When the robot reverses into a wall, its 10 kg battery slides backward. Design the panel that stops it.

Datum: the middle of the battery's rear edge, on the floor it stands on. The battery is 150 mm wide. Its rear face is upright to 156 mm, and above that the lid flares out backward. The panel's front face is to stand 0.3 mm behind the battery.

Behind, 12.3 mm from the battery, a wooden cleat 19 mm thick and 38 mm high is fixed to the floor. It is at least 208 mm wide and has pilot holes for two 4 mm wood screws, 28 mm either side of the middle and 19 mm up. Upright strips stand beyond 76 mm on both sides.

The case has sunken panels, so it presses with about 650 N at 126 mm up and 250 N at its foot. Dry hall, one panel a year.

Only the lowest 38 mm is supported, so the panel works as an upright cantilever. The upper force acts 88 mm above the cleat: 650 x 0.088 = 57 N m. The space between battery and cleat takes 12 mm plywood, and at 120 mm wide that sees about 20 MPa. Sound plywood stands this with its face grain upright, but it is no light load, so I would not make the panel narrower.

The height is 154 mm. That reaches past the upper contact and stays 2 mm below the flare of the lid, so the battery meets the panel with its upright face.

At 120 mm wide it keeps 16 mm from the strips on each side. Six screws go in from the front, into the cleat, and are countersunk so that no head can press into the battery. Glue on the cleat shares the work, but with screws only in the cleat's two present pilot holes this joint would be too weak. The panel tips over the cleat's top edge with 650 x 0.088 - 250 x 0.038 = 48 N m, which would pull at those two, 19 mm lower, with 2500 N, or 1250 N each. A 25 mm screw has 13 mm in the cleat and holds about 1000 N in pine; the glue alone would see about 2 MPa at the foot, near the point where pine tears across its grain. So the panel has four more such screws, 10 mm up, at 14 and 42 mm either side of the middle. That leaves at most about 350 N a screw, even without glue. The cleat has no pilot holes for these four, so I ask its designer for them at the same places, 2.5 mm wide and right through. The upper corners and the lower ones are rounded to 5 mm by the router.

The part in build123d (millimetres):

```python
"""Back board. The battery's rear stop; y points up and z at the battery.

The origin is the middle of the foot on the face against the cleat, 12.3 mm behind the brief's datum.
"""

from build123d import *

SIDES = (-1, 1)
SHANK_HOLE = 4.2
COUNTERSINK = 8.0
PLY = 12
TIMBER = 38
BACK_WIDTH, BACK_HEIGHT, BACK_SCREW_X = 120, 154, 28
FOOT_SCREW_X, FOOT_SCREW_Y = (14, 42), 10  # four more screws, which hold the foot when the battery tips the panel over the cleat

with BuildPart() as board:
    with BuildSketch():
        RectangleRounded(BACK_WIDTH, BACK_HEIGHT, 5, align=(Align.CENTER, Align.MIN))
    extrude(amount=PLY)
    with Locations([(s * BACK_SCREW_X, TIMBER / 2, PLY) for s in SIDES] + [(s * x, FOOT_SCREW_Y, PLY) for s in SIDES for x in FOOT_SCREW_X]):
        CounterSinkHole(SHANK_HOLE / 2, COUNTERSINK / 2, counter_sink_angle=90)

result = board.part
```
